- Joins two drive wheels and the bevel gear that turns them.
- Datum: mid-length, y along the axle.
- Wheels: centred at y = ±15, blind Ø2.92 bores from ±11.7 to ±17.2.
- Bearings: Ø3.15 in plastic walls, |y| = 10 to 11.5.
- Bevel gear: Ø3.42 bore, from y = 5.48 to 9.9. It is pressed on from the +y end before the wheels; its tooth force pushes it toward +y, against the case wall.
- Load: 50 N up on each wheel under a leaning hand; 144 mN·m at stall.
- 175 rpm, greased, near the floor.
- 100,000 a year, assembled on hand presses.

Bending decides the diameter. Each wheel pushes up 4.25 mm outside the middle of its bearing: 50 × 4.25 = 212 N·mm. On a 3 mm shaft that gives 212 ÷ 2.65 = 80 MPa, modest for headed C10C steel. Stall torque adds 27 MPa of shear even if a single wheel takes it all. Under the wheels the knurls' grooves leave 2.78 mm, but the bending arm is only 3 mm there: 71 MPa, with 34 MPa of shear.

The gear has to pass over the 3.1 mm knurl that grips the +y wheel. Its seat is therefore larger, 3.5 mm, so that the gear's bore doesn't scrape. A 4.6 mm collar, 1.2 mm long, stops the gear at y = 5.48. The seat ends 0.2 mm short of the hub's end face, clear of the case wall.

The wheels need no shoulders: the axle is 34.4 mm long and bottoms in their bores, which sets the track.

Two heading blows gather and form collar and seat from 3 mm wire. Turning the same shape from 4.6 mm bar would cut most of it to chips.

Straight knurls carry the torque, because a smooth press fit in plastic relaxes with time and can slip at stall. A smooth 3 mm seat would grip a wheel's acetal hub with some 36 MPa when new, and with about 12 MPa once the hub has relaxed to a third. At a greased friction of 0.1 over 47 mm², that holds 12 × 0.1 × 47 × 1.5 = 85 mN·m, and stall can put 144 on one wheel.

The knurls are rolled after heading, with 20 ridges each: 3.1 mm across for the wheels, from |y| = 12 to 16.8, clear of the bearings and the pointed ends, and 3.6 mm across for the gear, from y = 5.8 to 9.4. They bite 0.09 mm into the bores. The gear has the shortest grip: 20 × 0.09 × 3.6 = 6.5 mm² of ridge takes 144 ÷ 1.75 = 82 N at stall. That is 13 MPa, about a fifth of acetal's yield strength.

CAD program (FreeCAD, mm):

```python
"""Axle, drawn along z: the brief's +y is +z here."""

from math import atan, cos, hypot
import FreeCAD as App
import Part
from FreeCAD import Vector

PIN_POINT = 0.2
AXLE_D = 3
AXLE_L = 34.4
AXLE_SEAT_D, SEAT_SHORT, COLLAR_D, COLLAR_L = 3.5, 0.2, 4.6, 1.2  # the bevel gear passes over the wheel's knurl to a larger seat
KNURLS = (3.1, -16.8, -12), (3.6, 5.8, 9.4), (3.1, 12, 16.8)  # diameter, start and end, under wheel, gear and wheel
KNURL_RIDGES, KNURL_DEEP = 20, 0.16  # between rolled grooves of 90 degrees
CASE_W = 20
SHAFT_TEETH = 15
AXLE_TEETH = 12
BEVEL_MODULE = 1
BEVEL_FACE = 3.2
CONE_L = BEVEL_MODULE * hypot(SHAFT_TEETH, AXLE_TEETH) / 2


def bevel_cones(teeth, mate):
    """The angles of a bevel gear's root, pitch and tip cones."""
    return [atan(teeth / mate) + atan(depth * BEVEL_MODULE / CONE_L) for depth in (-1.25, 0, 1)]


def bevel_heights(teeth, mate):
    """From the cones' apex to the gear's front, and to the disc behind its teeth, which clears the mate's rim."""
    return (CONE_L - BEVEL_FACE) * cos(bevel_cones(teeth, mate)[0]), BEVEL_MODULE * (mate / 2 + 1)


AXLE_CROWN_YS = bevel_heights(AXLE_TEETH, SHAFT_TEETH)[0], CASE_W / 2 - 0.1


def stepped(steps, start):
    """The (radius, height) corners of a shaft with pointed ends, from the (diameter, end) of its steps."""
    starts = [start, *[end for d, end in steps]]
    corners = [(d / 2, z) for (d, end), low in zip(steps, starts) for z in (low, end)]
    (first, _), (last, end) = corners[0], corners[-1]
    return [(0, start), (first - PIN_POINT, start), (first, start + PIN_POINT), *corners[1:-1], (last, end - PIN_POINT), (last - PIN_POINT, end), (0, end)]


AXLE_PROFILE = stepped([(AXLE_D, AXLE_CROWN_YS[0] - COLLAR_L), (COLLAR_D, AXLE_CROWN_YS[0]), (AXLE_SEAT_D, AXLE_CROWN_YS[1] - SEAT_SHORT), (AXLE_D, AXLE_L / 2)], -AXLE_L / 2)
points = [Vector(r, 0, z) for r, z in AXLE_PROFILE]

solid = Part.Face(Part.makePolygon(points + points[:1])).revolve(Vector(0, 0, 0), Vector(0, 0, 1), 360)
for d, low, high in KNURLS:  # a raised band, then the grooves that part its ridges
    band = Part.makeCylinder(d / 2, high - low, Vector(0, 0, low))
    solid = solid.fuse(band).removeSplitter()
    corners = [
        Vector(d / 2 - KNURL_DEEP, 0, low),
        Vector(d / 2, -KNURL_DEEP, low),
        Vector(d / 2 + KNURL_DEEP, 0, low),
        Vector(d / 2, KNURL_DEEP, low),
    ]
    groove = Part.Face(Part.makePolygon(corners + corners[:1])).extrude(Vector(0, 0, high - low))
    grooves = [groove.rotated(Vector(0, 0, 0), Vector(0, 0, 1), i * 360 / KNURL_RIDGES) for i in range(KNURL_RIDGES)]
    solid = solid.cut(grooves).removeSplitter()

result = solid
Part.show(result)
```
